- Ends the upper arm of a delta robot and holds the two balls on which its forearm rods swing.
- Datum: the line through both ball centres; the arm comes in square to it.
- Arm: a carbon tube, 50 mm outside and 46 mm bore, ending 18 mm short of the datum.
- Balls: 116 mm apart, on screwed studs with M8 threads 14 mm long. From a stud's seat to its ball's centre is 32 mm; its hexagon is 13 mm across flats.
- Peak load: 662 N across the arm, shared by both balls and reversing at every pick.
- It moves at 5 g, so mass counts. Washed daily.
- 90 a year.

The part is nearly all round, so it is turned from 6061 bar and black anodised; only the stud seats need the mill.

A spigot of 45.8 mm enters the tube's 46 mm bore for 35 mm and leaves 0.1 mm all round for epoxy. It is bored out to 38 mm to save weight. At its root the moment is 662 × 18 = 11.9 Nm, which gives only 2.4 MPa.

The head is 54 mm across. The balls' spacing puts the seats at 116/2 − 32 = 26 mm from the middle, so two flats, 1 mm deep, give the studs a square face about 14.5 mm wide. The M8 threads are 16 mm deep, 2 mm more than the studs need. The bore stops 13 mm before the ball line, so both threads sit in solid metal.

CAD program (CadQuery, mm):

```python
"""Elbow."""

import cadquery as cq

ARM_TUBE_BORE = 46
ELBOW_D, ELBOW_IN, ELBOW_OUT, ELBOW_SPIGOT, ELBOW_HOLLOW = 54, 18, 13, 35, 38
STUD_SEAT = 26
STUD_D = 8
STUD_THREAD_L = 14
GLUE_PLAY = 0.2
PITCH = {3: 0.5, 4: 0.7, 5: 0.8, 6: 1, 8: 1.25, 10: 1.5, 12: 1.75, 16: 2, 20: 2.5}


def drilled(d, depth):
    """Diameter and depth of the drilling under a thread."""
    return round(d - PITCH[d] + 0.01, 1), depth + 2.5 * PITCH[d]


def half_section(points):
    """The half section of a round piece about z, from (radius, z) corners."""
    return cq.Workplane("XZ").polyline(points).close()


SPIGOT_R, SPIGOT_END = (ARM_TUBE_BORE - GLUE_PLAY) / 2, -ELBOW_IN - ELBOW_SPIGOT

r = ELBOW_D / 2
part = half_section([
    (0, ELBOW_OUT), (r - 1, ELBOW_OUT), (r, ELBOW_OUT - 1), (r, -ELBOW_IN),
    (SPIGOT_R, -ELBOW_IN), (SPIGOT_R, SPIGOT_END + 1), (SPIGOT_R - 1, SPIGOT_END),
    (ELBOW_HOLLOW / 2, SPIGOT_END), (ELBOW_HOLLOW / 2, -ELBOW_OUT), (0, -ELBOW_OUT),
]).revolve(360, (0, 0), (0, 1))

# seats for the studs
part = part.cut(
    cq.Workplane("XY")
    .pushPoints([(0, s * (STUD_SEAT + 5)) for s in (-1, 1)])
    .box(ELBOW_D, 10, 2 * ELBOW_IN)
)

thread = (STUD_D, STUD_THREAD_L + 2)
for s in (-1, 1):
    for d, depth in (thread, drilled(*thread)):
        part = part.cut(
            cq.Workplane("XZ", origin=(0, s * STUD_SEAT, 0)).circle(d / 2).extrude(s * depth)
        )

result = part
```
